The robot's round base is closed by removable covers of 1.2 mm sheet. We need the small piece that each cover screw bites into.

It stands on the rim of a horizontal steel plate or sheet, or hangs under one. Take the screw's axis as datum: the plate's surface lies 16 mm from it, and the screw points at the robot's upright axis. The cover's inner face has a radius of 298.8 mm, and the piece must back it there. The screw is M4 × 6 and passes a 5 mm hole in the cover.

Staff may drag the robot by a cover, so allow 100 N outward at one screw. The area is wiped with disinfectant. Covers come off for service, so the thread must last. We need 3,000 a year.

A flat tab does the whole job, so I laser-cut it from 4 mm mild steel, tap it and weld it to its plate. It is then coated with that plate, with the thread masked.

The thickness comes from the screw. After 1.2 mm of cover, 4.8 mm of thread remains, which fills all 4 mm of the tab: nearly six turns of M4.

The tab is 14 mm wide and 24 mm high, with the hole 16 mm from the welded edge. A pull of 100 N bends it at the root with 1,600 N mm, and 1,600/(14 × 4²/6) gives 43 MPa. Turned half round about the screw's axis, the same piece stands on one plate and hangs from another. The two free corners are rounded to 3 mm.

The model, in CadQuery:

```python
"""Cover lug, lying on its back: z is the screw's axis, the cover's side is z = 0, and the welded edge is at y = -16."""

import cadquery as cq

LUG_T = 4
LUG_W, LUG_H, LUG_HOLE = 14, 24, 16

lug = (
    cq.Workplane("XY")
    .center(0, LUG_H / 2 - LUG_HOLE)
    .rect(LUG_W, LUG_H)
    .extrude(-LUG_T)
    .edges("|Z and >Y")
    .fillet(3)
    .faces(">Z")
    .workplane(origin=(0, 0, 0))
    .hole(4)
)

result = lug
```
